A servo motor turns the base of a robot arm through a toothed belt and a reducer. This is the pulley on the motor.

- Belt: HTD, 5 mm pitch, 15 wide. The other pulley has 32 teeth and must turn 1.6 times slower. It guides the belt's edge on the side away from the motor.
- Shaft: Ø14 with a 5 mm key and a flat on the opposite side. It has a shoulder 3 from the motor's face and ends at 25.
- Belt centre: 15.7 from the motor's face.
- A fixed plate, 5 thick with a Ø50.4 hole, lies on the motor's face.
- Up to 2.3 N m, reversing, at 6000 turns a minute.
- It must not creep along the shaft.

Volume: 400 a year.

A ratio of 1.6 to 32 teeth gives 20 teeth, with an outside diameter of 30.7. At 6000 turns a minute low inertia is worth having, so I use 6061 aluminium: turned, with milled teeth and a broached keyway.

The key takes the torque. Its force is about 2.3 ÷ 0.008 = 290 N, on some 25 mm² of keyway wall: 12 MPa. About 3.5 mm of metal remains between keyway and tooth root.

The toothed width is 15.4 for the 15 mm belt. Only the motor side has a flange, since the other pulley guides the opposite edge. Behind the flange a 4 mm collar of the same Ø34.7 lies against the shaft's shoulder and sets the belt's centre. It turns freely inside the plate's hole.

An M3 set screw goes through the collar onto the shaft's flat, clear of the belt. It only keeps the pulley against the shoulder, and is set in thread lock, as the load reverses. The plate covers part of the screw, so it is tightened first, and the plate then goes on over the pulley. The whole pulley is 20.4 long and ends short of the shaft's end.

The part in CadQuery (millimetres):

```python
"""J1 motor pulley. Its teeth begin at z = 0, which lies 8 from the motor's face; +z points away from the motor."""

import math
import cadquery as cq

# HTD pulley: its teeth run from z = 0 up; its one flange and its hub lie under z = 0
pitch, teeth, width = 5, 20, 15.4
bore, key, screw = 14, 5, 3
hub = 4  # as wide as the flange, so that the two hold the set screw together
lip = 2  # of the flange, over the teeth
edge = 0.3  # chamfer of the hub and the bore

# An HTD groove: the pitch line over the rim, the groove's depth, the radii of its root and its tips
line, depth, root, tip = 0.57, 2.16, 1.56, 0.48  # ISO 13050 H5M
HTD_FLANK = 7  # each flank opens by so many degrees
PULLEY_FLANGE = 1
KEYWAY = 2.3  # DIN 6885: depth in the hub

radius = round(teeth * pitch / math.tau - line, 2)
hub_radius = radius + lip
back = -PULLEY_FLANGE - hub


def tangent_arcs(circles):
    """The arcs of the outline that runs anticlockwise round the circles, three points each; straight tangents join them."""
    ways = [math.atan2(b[1] - a[1], b[0] - a[0]) - math.acos((a[2] - b[2]) / math.dist(a[:2], b[:2])) for a, b in zip(circles, circles[1:] + circles[:1])]
    arcs = []
    for k, (x, y, r) in enumerate(circles):
        turn = (ways[k] - ways[k - 1]) % math.tau - (math.tau if r < 0 else 0)
        arcs.append([(x + r * math.cos(ways[k - 1] + f * turn), y + r * math.sin(ways[k - 1] + f * turn)) for f in (0, 0.5, 1)])
    return arcs


def tooth_outline():
    """Each groove is a root between two tips, which touch the rim; the first lies on +x."""
    flank = math.radians(HTD_FLANK)
    root_at, tip_at = radius - depth + root, radius - tip
    aside = HTD_FLANK + math.degrees(math.asin((root + tip - root_at * math.sin(flank)) / tip_at))
    circles = []
    for k in range(teeth):
        for at, start, r in ((tip_at, -aside, tip), (root_at, 0, -root), (tip_at, aside, tip)):
            a = math.radians(start + 360 * k / teeth)
            circles.append((at * math.cos(a), at * math.sin(a), r))
    return circles


# Toothed rim
arcs = tangent_arcs(tooth_outline())
rim = cq.Workplane("XY").moveTo(*arcs[0][0]).threePointArc(*arcs[0][1:])
for start, middle, end in arcs[1:]:
    rim = rim.lineTo(*start).threePointArc(middle, end)
rim = rim.close().extrude(width)

# Flange and hub, then the bore
wheel = (
    cq.Workplane("XY", origin=(0, 0, back))
    .circle(hub_radius)
    .extrude(-back)
    .edges("<Z")
    .chamfer(edge)
    .union(rim)
    .faces(">Z")
    .workplane(origin=(0, 0, 0))
    .hole(bore)
    .edges("%CIRCLE")
    .filter(lambda e: abs(e.radius() - bore / 2) < 0.001)
    .chamfer(edge)
)

# Keyway
reach = bore / 2 + KEYWAY
wheel = wheel.cut(
    cq.Workplane("XY", origin=(0, 0, back))
    .center(reach / 2, 0)
    .rect(reach, key + 0.02)
    .extrude(width - back)
)

# Set screw
wheel = wheel.cut(
    cq.Workplane("YZ", origin=(0, 0, back / 2))
    .circle(screw / 2)
    .extrude(-(hub_radius + 1))
)

result = wheel
```
